Each side of a toy robot is pushed along by one wheel hidden in a moulded pod. Datum: the inner face of the gear that drives it, which has 13 teeth, module 1, 20 degrees, no profile shift, and is 2.6 mm wide. Your axis is 13.15 mm from that gear's and turns at the same speed. The gear slides into mesh endways, from the inner side, when the pod is fitted, and nobody can see the teeth. The last 0.5 mm of its teeth, at the outer end, tapers to about a third of their thickness.

The pod offers bearing faces at -0.15 and 9.45 mm, with 3.76 mm blind bores beyond them, at least 3 mm deep. The space for the tyre runs from 1.4 to 9.7 mm and is 34.6 mm across. The tyre is soft, 32 mm outside, 26.2 mm inside and 5.2 mm wide. Expect 1.2 N of weight, 199 rpm and 63 mN m at a stall. 200,000 a year.

Gear, rim and bearings are one acetal injection moulding, so the torque never crosses a joint and no steel axle is needed.

Equal speed means 13 teeth of module 1. A stall loads them with 63 mN m / 6.5 mm = 9.7 N. They are 3.1 mm long, and their first 0.5 mm tapers to about a third of the thickness, as the driving gear's does, so from most positions they turn themselves into mesh when the pod is pushed on. The tapered ends are still flat, though, and 0.54 mm wide at the pitch circle. With a driving tooth on the line of centres, they meet end to end over 2 x 0.54 mm of each 3.14 mm pitch, a third of it. With the teeth astride that line, tips meet the other gear's thicker roots, over about 13 of each 27.7 degrees, nearly half. So rock the tyre 10 degrees each way while pushing the pod on, and don't force it.

Journals of 3.6 mm, 2.8 mm long, run in the pod's bores. The hub between them is 9.3 mm long, which leaves 0.15 mm at each bearing face.

The rim is 27 mm across, so the 26.2 mm tyre goes on stretched. Twelve low ribs bite into it against slip, and a flange on the inner side stops it wandering toward the gear. A thin web with six spokes joins rim and hub, and hollows in gear and hub prevent sinks. The gate is on the inner journal's end, which touches nothing.

CAD program (build123d, mm):

```python
"""Drive wheel."""

import math
from functools import cache
from build123d import *

DRAFT, RIB_DRAFT = 1.0, 0.6
MODULE = 0.5
PRESSURE_ANGLE = 20
FINAL_MODULE = 1
FINAL_TEETH = 13
TOOTH_POINT = 0.5
RIM_D = 27
WHEEL_DISC, WHEEL_W, WHEEL_FLANGE, HUB_D, JOURNAL_D, JOURNAL_L = (3.1, 4), 9.3, 1.3, 5.4, 3.6, 2.8
RIM_RIBS = 12
AXES = {"x": (Plane.YZ, 1), "y": (Plane.XZ, -1), "z": (Plane.XY, 1)}


def tan(degrees):
    return math.tan(math.radians(degrees))


def panel(u0, u1, v0, v1, radius=0):
    with BuildSketch() as sketch:
        with Locations(((u0 + u1) / 2, (v0 + v1) / 2)):
            Rectangle(abs(u1 - u0), abs(v1 - v0))
        if radius:
            fillet(sketch.vertices(), radius)
    return sketch.sketch


def prism(outline, axis, start, end, draft=DRAFT):
    """The outline, full size at start, drawn along an axis to end; its sides lean in by the draft."""
    plane, way = AXES[axis]
    with BuildPart() as solid:
        extrude(outline, abs(end - start), dir=(0, 0, 1), taper=draft)
        if way * (end - start) < 0:
            mirror(about=Plane.XY, mode=Mode.REPLACE)
    return plane.offset(way * start) * solid.part


def turned(profile, axis="z", at=(0, 0)):
    """A solid of revolution from corners (radius, place along the axis)."""
    plane, way = AXES[axis]
    with BuildPart() as solid:
        with BuildSketch(Plane.XZ):
            Polygon(*[(r, way * h) for r, h in profile], align=None)
        revolve(axis=Axis.Z)
    return plane * Pos(*at) * Rot(0, 0, 37) * solid.part


def post(at, d, axis, start, end, draft=0.0):
    """A round post or hole of diameter d at start, which widens toward end by the draft."""
    return turned([(0, start), (d / 2, start), (d / 2 + abs(end - start) * tan(draft), end), (0, end)], axis, at)


def cut(*solids):
    add(list(solids), mode=Mode.SUBTRACT)


def teeth(count, shift, phase=0.0, module=MODULE, share=1.0):
    """An involute spur gear's outline, with a tooth on x turned by phase pitches; its teeth have that share of their thickness."""
    pitch, alpha = module * count / 2, math.radians(PRESSURE_ANGLE)
    addendum = 0.9 if shift > 0 else 1.15 if shift < 0 else 1
    base, root, tip = pitch * math.cos(alpha), pitch + module * (shift - 1.25), pitch + module * (shift + addendum)
    involute = lambda a: math.tan(a) - a
    half = lambda r: share * ((math.pi / 2 + 2 * shift * math.tan(alpha) - 0.04) / count + involute(alpha) - involute(math.acos(min(base / r, 1))))
    low = max(base, root)
    with BuildSketch() as sketch:
        with BuildLine():
            for k in range(count):
                at = lambda r, way, k=k: (r * math.cos(math.tau * (k + phase) / count + way * half(r)), r * math.sin(math.tau * (k + phase) / count + way * half(r)))
                for way in (-1, 1):
                    ThreePointArc(at(low, way), at((low + tip) / 2, way), at(tip, way))
                    if low > root:
                        Line(at(root, way), at(low, way))
                Line(at(tip, -1), at(tip, 1))
                Line(at(root, 1), at(root, -1, k + 1))
        make_face()
    return sketch.sketch


def final_teeth(point, back):
    """The teeth of the pair in the pod, from their pointed ends at z = point to z = back."""
    full = point + math.copysign(TOOTH_POINT, back - point)
    with BuildPart() as gear:
        for z, share in ((point, 0.35), (full, 1), (back, 1)):
            with BuildSketch(Plane.XY.offset(z)):
                add(teeth(FINAL_TEETH, 0, module=FINAL_MODULE, share=share))
        loft(ruled=True)
    return gear.part


@cache
def make_drive_wheel():
    """Along z from the end of its gear; it runs on its own journals between the pod's halves."""
    r, hub, journal, (disc, flange), end = RIM_D / 2, HUB_D / 2, JOURNAL_D / 2, WHEEL_DISC, WHEEL_W + JOURNAL_L
    web = disc + 1.4
    with BuildPart() as wheel:
        add(turned([(0, -JOURNAL_L), (journal - 0.3, -JOURNAL_L), (journal, 0.3 - JOURNAL_L), (journal, disc), (r + WHEEL_FLANGE, disc), (r + WHEEL_FLANGE, flange), (r + 0.05, flange), (r - 0.02, WHEEL_W - 0.4),
                    (r - 0.4, WHEEL_W), (r - 1.4, WHEEL_W), (r - 1.6, web), (hub + 0.1, web), (hub, WHEEL_W), (journal, WHEEL_W), (journal - 0.03, end - 0.3), (journal - 0.3, end), (0, end)]))
        add(final_teeth(0, disc))
        add([Rot(0, 0, 60 * k) * prism(panel(2.2, r - 1, -0.6, 0.6), "z", web - 0.1, WHEEL_W - 1) for k in range(6)])
        add([Rot(0, 0, 360 / RIM_RIBS * (k + 0.5)) * prism(panel(r - 0.5, r + 0.35, -0.5, 0.5), "z", flange, WHEEL_W - 1, RIB_DRAFT) for k in range(RIM_RIBS)])
        cut(turned([(hub + 0.2, 0), (hub + 0.3, disc - 1), (hub + 1.3, disc - 1), (hub + 1.4, 0)]), post((0, 0), 1.5, "z", 1, end, RIB_DRAFT))  # cored against sinks
    return wheel.part


result = make_drive_wheel()
```
